We need a bracket that hangs a small camera under a drone's belly and lets the user tilt it from 30° up to 45° down. Datum: the tilt axis at the camera's middle, x along the axis, lens toward -y.

The belly has a 3.2 mm peg, 2 long, at (-1.7, 12), from the end of a 3.8 mm boss at z 22; the belly itself is at z 25.7. Two 3.8 mm bosses at (-8.7, 6) and (-8.7, 18) end at z 21.2 and take 1.7 x 5 screws.

The camera's side wall is at x -16.5. From it stand a 4.9 mm spigot, 3.8 long, and a 3.2 mm lug, 2.8 long, 7 mm below the axis when level. A rubber ring, 5 bore and 2 thick, goes round the spigot and must be squeezed to 1.6. A 7 mm washer is screwed to the spigot's end. The camera's body swings within 18.7 mm of the axis; its lens bezel, 25.2 mm across, stands out to y -19.8. Friction is about 10 mN m. 50,000 a year.

One cheek is enough for a camera of about 10 g, so the bracket is a drum on the tilt axis, a neck and a plate under the belly. It is moulded in ABS and pulled along the axis, which forms bore, drum and stops; a slide forms the plate's top and holes.

The hub has a 5.2 mm bore and starts 1.6 mm from the camera's wall, which sets the ring's squeeze. It ends level with the spigot, so the washer closes on both and the screw can't over-squeeze the rubber.

The drum is 21 mm across and 5.8 mm deep with a 1.2 mm wall, and hides the lug. Two stops inside it, 1.2 mm thick, meet the lug at 30° up and 45° down. They stand 1.1 mm past the hub's face, beside the ring, which reaches 4.5 mm from the axis, and about 4.8 mm once squeezed. At their full length they would come to 4.2 mm, and their corners would cut into the rubber by up to 0.6 mm. So they are cut back to 5.2 mm from the axis, from the hub's face to their ends, which leaves the rubber 0.4 mm. The lug meets them 7 mm from the axis, where they are whole.

The plate is about 2 mm thick, so its underside passes 19.9 mm above the axis, clear of the body's 18.7 mm swing. The screw heads hang 1.4 mm lower and come to 19.1 mm from the axis, which leaves 0.4 mm. At 30° up the lens bezel rises to z 20.6, but at y -11, in front of the plate. Recesses fit over the belly's two screw bosses, and a 3.5 mm hole takes the peg.

The part in build123d (millimetres):

```python
"""Camera bracket. About the camera's origin: a drum on the tilt axis, a neck, and a plate under the belly. All of it."""

import math
from build123d import *

CLEAR = 1.9
BOSS = 3.8
CAMERA_AT, TILT_UP, TILT_DOWN = (4.7, -15, 29), 30, 45
CAMERA_WIDE = 33
SPIGOT_D = 5
SPIGOT_LONG = 3.8
RING_GAP = 1.6
WASHER = (2.2, 7, 0.5)
DRUM_D, DRUM_DEEP, LUG_R, LUG_D, STOP_THICK = 21, 5.8, 7, 3.2, 1.2
MOUNT_Z, MOUNT_THICK, MOUNT_SUNK, MOUNT_SCREWS, MOUNT_PEG = 51, 2, 0.8, ((-4, -9), (-4, 3)), (3, -3)
MOUNT_PEG_D = 3.2


def tan(degrees):
    return math.tan(math.radians(degrees))


def peg(d, root, end, at=(0, 0), draft=0.0):
    """A round boss or hole along z, d across at its end and wider toward its root."""
    long = abs(end - root)
    plane = Plane((*at, root), x_dir=(0, 1, 0), z_dir=(0, 0, end - root))
    return Solid.make_cone(d / 2 + long * tan(draft), d / 2, long, plane) if draft else Solid.make_cylinder(d / 2, long, plane)


def pad(size, root, end, at=(0, 0), draft=0.0, corner=0.0, edge=0.0):
    """A block or pocket along z, of that size at its end and wider toward its root, with round corners and a round edge at its end."""
    long = abs(end - root)
    more = long * tan(draft)
    plane = Plane((*at, root), x_dir=(1, 0, 0), z_dir=(0, 0, end - root))
    with BuildPart() as block:
        with BuildSketch(plane):
            if corner:
                RectangleRounded(size[0] + 2 * more, size[1] + 2 * more, corner + more)
            else:
                Rectangle(size[0] + 2 * more, size[1] + 2 * more)
        extrude(amount=long, taper=draft)
        if edge:
            fillet(block.faces().sort_by(Axis(plane.origin, plane.z_dir))[-1].edges(), edge)
    return block.part.solid()


def across(feature):
    """Lays a feature that was drawn along z along x; its x then points down."""
    return Rot(0, 90, 0) * feature


def bracket_cup(wall=0.0):
    """The drum and its neck; with wall, their hollow."""
    inner, neck = -CAMERA_WIDE / 2 - 0.4, MOUNT_Z - CAMERA_AT[2] - 0.3 - wall
    drum = peg(DRUM_D - 2 * wall, inner, inner - DRUM_DEEP + wall, draft=1)
    drum = drum.fillet(1.6 - wall, [drum.edges().sort_by(Axis.Z)[0]])
    return across(drum + pad((neck, 11 - 2 * wall), inner, inner - DRUM_DEEP + wall + 0.4, (-neck / 2, 0), 1))


def bracket_holes():
    """For two screws, their bosses and the belly's peg."""
    holes = [*((CLEAR, at) for at in MOUNT_SCREWS), (MOUNT_PEG_D + 0.3, MOUNT_PEG)]
    through = [peg(d, MOUNT_Z + 1, MOUNT_Z - MOUNT_THICK - 0.1, at) for d, at in holes]
    seats = [peg(BOSS + 0.5, MOUNT_Z + 1, MOUNT_Z - MOUNT_SUNK, at) for at in MOUNT_SCREWS]
    return [Pos(-Vector(CAMERA_AT)) * hole for hole in (*through, *seats)]


cx, cy, cz = CAMERA_AT
top, inner = MOUNT_Z - cz, -CAMERA_WIDE / 2 - 0.4
outer, hub, seat = inner - DRUM_DEEP, -CAMERA_WIDE / 2 - RING_GAP, -CAMERA_WIDE / 2 - SPIGOT_LONG
with BuildPart() as bracket:
    add(bracket_cup())
    add(bracket_cup(1.2), mode=Mode.SUBTRACT)
    add(across(peg(9.8, outer + 1, hub, draft=1)))
    for tilt, s in ((-TILT_UP, -1), (TILT_DOWN, 1)):  # the lug's stops
        add(Rot(tilt, 0, 0) * across(pad((5.6, STOP_THICK), outer + 1, inner - 0.1, (LUG_R - 0.3, s * (LUG_D + STOP_THICK) / 2), 0.6)))
    add(across(peg(10.4, inner, hub, draft=1)), mode=Mode.SUBTRACT)  # cuts the stops back, clear of the squeezed ring
    holes, (peg_x, peg_y) = [(x - cx, y - cy) for x, y in MOUNT_SCREWS], (MOUNT_PEG[0] - cx, MOUNT_PEG[1] - cy)
    end, rear = peg_x + 3.5, holes[1][1] + 3.5
    with BuildPart():
        with BuildSketch(Plane.XY.offset(top)):
            Polygon((outer + 0.4, -5.6), (inner, -5.8), (end, peg_y - 4), (end, peg_y + 3), (holes[1][0] + 2, rear), (inner, rear + 0.4), (outer + 0.4, 5.6), align=None)
        extrude(amount=-3)
        with BuildSketch(Plane.XZ):  # it thins from the neck outward, for draft
            under = lambda x: top - MOUNT_THICK + (x - holes[0][0]) * tan(0.7)
            Polygon((outer, top), (outer, top - MOUNT_THICK), (inner, under(inner)), (end, under(end)), (end, top), align=None)
        extrude(amount=2 * rear, both=True, mode=Mode.INTERSECT)
    add([across(peg(SPIGOT_D + 0.2, hub, outer)), across(peg(WASHER[1] + 0.6, outer, seat, draft=1))], mode=Mode.SUBTRACT)
    add(bracket_holes(), mode=Mode.SUBTRACT)

result = bracket.part
```
